- Vacuum housing of a DN40 gate valve. A carriage rolls up and down in it behind the front port. Datum: port axis and the housing's middle plane.
- Front port flange: 48.9 mm spigot on the axis. Its shoulder is 11 mm in front of the middle plane and its end 8.5 mm.
- Back plate: 58.9 mm wide, 2.5 mm thick, outer face 11 mm behind the plane, lower end 30.95 mm below the axis, corners R4.45.
- Top flange: socket 62.1 x 22.1 mm, R2, 5 mm deep, ending 82.8 mm above the axis; opening 57 x 17 mm.
- Stop post: 4 mm, shoulder 30 mm below the axis, with a 1.9 x 2.5 mm spigot under it.
- The carriage's side rollers measure 56.8 mm across and one of them presses a narrow wall with up to 79 N.
- Outside 1 bar, inside 1e-10 mbar; bake 200 °C.
- 400 a year, without moulds or press dies.

The inside is 57 mm wide, 17 mm thick and 112.8 mm deep from the top, which would need a very long cutter. I make the case a tray that is open at the back instead. The pocket is then 19.5 mm deep, and its R3.5 corners admit a 7 mm cutter.

It is milled from 304L, which suits the vacuum and the bake and can be vacuum brazed to its neighbours. The 49 mm port hole leaves 0.05 mm all round the spigot for filler. A ledge 1 mm wide and 2.5 mm deep holds the back plate flush.

The walls are 2.5 mm. Across the 57 mm span, atmosphere gives 0.1 × 57² / (2 × 2.5²) = 26 MPa, against about 200 MPa yield after brazing.

The narrow walls stand 57 mm apart, so the rollers have 0.2 mm of play in all. The cavity runs out at the top, and the 2 mm hole for the post goes right through the floor, so it is no blind pocket. The long outer edges are R2 to enter the top flange's socket.

CAD program (build123d, mm):

```python
"""Case. A tray that is open at the back; the port's axis is z, and y is up."""

from build123d import *

CF_D = 70
PORT_SPIGOT_D = 49
PORT_Z = CF_D / 2
CASE_W, CASE_T, CASE_R, CASE_Z = 62, 22, 2, 2.5
CAVITY_T = 17
CAVITY_R = 3.5
LEDGE = 1
POST_SPIGOT = 2
WALL = (CASE_T - CAVITY_T) / 2
CAVITY_W = CASE_W - 2 * WALL
PLATE_T = 11
PLATE_GAP = 0.2
BONNET_Z = 124
SOCKET = 5
FLANGE_Z = BONNET_Z - PLATE_GAP - PLATE_T


def rounded(width, depth, radius, at=(0, 0)):
    with BuildSketch() as outline:
        with Locations(at):
            RectangleRounded(width, depth, radius)
    return outline.sketch


def span_outline(width, ends, radius):
    return rounded(width, ends[1] - ends[0], radius, (0, sum(ends) / 2))


CASE_ENDS = CASE_Z - PORT_Z, FLANGE_Z + SOCKET - PORT_Z


def cavity_outline(grow=0):
    """It runs out at the top of the case."""
    return span_outline(CAVITY_W + 2 * grow, (CASE_ENDS[0] + WALL - grow, CASE_ENDS[1] + 10), CAVITY_R + grow)


with BuildPart() as case:
    with Locations((0, sum(CASE_ENDS) / 2)):
        Box(CASE_W, CASE_ENDS[1] - CASE_ENDS[0], CASE_T)
    fillet(case.edges().filter_by(Axis.Y), CASE_R)
    extrude(Pos(Z=CAVITY_T / 2) * cavity_outline(), -CASE_T, mode=Mode.SUBTRACT)
    extrude(Pos(Z=-CAVITY_T / 2) * cavity_outline(LEDGE), -WALL, mode=Mode.SUBTRACT)  # takes the back wall
    Hole(PORT_SPIGOT_D / 2)
    with Locations(Rot(X=90)):
        Hole(POST_SPIGOT / 2)

result = case.part
```
